Fuse trays rest at the front on an insulating crossbar, and the crossbar's ends hang between two upright boards. This part carries one end. Datum: the lower edge of the crossbar's end, where it touches the board, at the middle of the bar's width.

- The bar is 38 mm wide and slopes 16° down to the rear. A 5.5 mm hole goes through it, 25 mm from the board.
- The board is 3.2 thick and has one 9 mm hole, 22 mm below the datum, square to the bar's underside.
- The end carries up to 120 N.
- Nothing may stand above the bar's underside.
- Indoors; left and right ends use the same part; 800 a year.

The load hangs on one hole in the board, so a simple angle will do. Its upper leg lies under the bar and its upright leg against the board, each 38 long and 36 wide, just inside the bar's width.

A single M8 bolt in the upright lets the bracket turn until it lies flat under the sloping bar. An M5 screw through the bar then fixes that position.

Mild steel 3.04 mm thick is cut by laser, bent once and plated. The weakest section is the upright at its 9 mm hole: 120 N × 23.5 mm over 27 × 3.04² / 6 gives 68 MPa, under a third of yield. The part is symmetrical, so it fits both ends.

CAD program (build123d, mm):

```python
"""Tie bracket. About its outer corner, under the tie bar's end."""

import math
from build123d import *

SHEET, SHEET_R = 3.04, 3.2
CLEAR = {3: 3.4, 4: 4.5, 5: 5.5, 6: 6.6, 8: 9, 10: 11, 12: 13.5}  # clearance holes, ISO 273 medium
BARRIER_X = 210
TIE_BAR_T = 15.88
TIE_BRACKET_W, TIE_BRACKET_LEG, TIE_BOLT_Z = 36, 38, -38
TRAY_X = 205
TRAY_SCREW_X = 20
LEFT = (-1, 0, 0)
REAR = (0, 1, 0)
DOWN = (0, 0, -1)
ON_FLOOR = (Align.CENTER, Align.CENTER, Align.MIN)


def sin(degrees):
    return math.sin(math.radians(degrees))


def cos(degrees):
    return math.cos(math.radians(degrees))


def outline(corners):
    """A flat face through corners (u, v), or (u, v, radius) where they are rounded."""
    points, turns, edges = [Vector(c[0], c[1]) for c in corners], [], []
    for k, (corner, point) in enumerate(zip(corners, points)):
        radius = corner[2] if len(corner) > 2 else 0
        back, on = (points[k - 1] - point).normalized(), (points[(k + 1) % len(points)] - point).normalized()
        half = back.get_angle(on) / 2
        run = radius * cos(half) / sin(half) if radius else 0
        turns.append((point + back * run, point + (back + on).normalized() * (radius / sin(half) - radius) if radius else None, point + on * run))
    for (start, middle, end), (following, _, _) in zip(turns, turns[1:] + turns[:1]):
        if middle is not None:
            edges.append(Edge.make_three_point_arc(start, middle, end))
        if (following - end).length > 1e-6:
            edges.append(Edge.make_line(end, following))
    face = Face(Wire(edges))
    return face if face.normal_at().Z > 0 else -face


def folded(path, thickness, radius):
    """The corners of a bent strip's section: path runs along one face, with the metal on its left; a point may carry its own inside radius."""
    points = [Vector(p[0], p[1]) for p in path]
    ways = [(b - a).normalized() for a, b in zip(points, points[1:])]
    lefts = [Vector(-way.Y, way.X) for way in ways]
    near, far = [], []
    for k, point in enumerate(points):
        before, after = lefts[max(k - 1, 0)], lefts[min(k, len(lefts) - 1)]
        across = point + (before + after) * (thickness / (1 + before.dot(after)))
        turn, inside = before.cross(after).Z, path[k][2] if len(path[k]) > 2 else radius
        radii = (0, 0) if abs(turn) < 1e-9 else (inside + thickness, inside) if turn > 0 else (inside, inside + thickness)
        near.append((point.X, point.Y, radii[0]))
        far.append((across.X, across.Y, radii[1]))
    return near + far[::-1]


def about(size, middle=0):
    return middle - size / 2, middle + size / 2


def along_y(corners, y, mode=Mode.ADD):
    """Extrudes a sketch in x, z from y[0] to y[1]."""
    extrude(Plane.XZ.offset(-y[0]) * outline(corners), amount=y[1] - y[0], dir=REAR, mode=mode)


def facing(point, way):
    """A place at the point whose z points that way."""
    return Plane(origin=point, z_dir=way).location


def bosses(diameter, length, way, points, mode=Mode.ADD):
    with Locations(*[facing(point, way) for point in points]):
        Cylinder(diameter / 2, length, align=ON_FLOOR, mode=mode)


def holes(diameter, depth, way, points):
    bosses(diameter, depth, way, points, Mode.SUBTRACT)


with BuildPart() as bracket:
    along_y(folded([(0, -TIE_BRACKET_LEG), (0, 0), (-TIE_BRACKET_LEG, 0)], SHEET, SHEET_R), about(TIE_BRACKET_W))
    holes(CLEAR[8], SHEET, LEFT, [(0, 0, TIE_BOLT_Z + TIE_BAR_T)])
    holes(CLEAR[5], SHEET, DOWN, [(TRAY_X - TRAY_SCREW_X - BARRIER_X, 0, 0)])

result = bracket.part
```
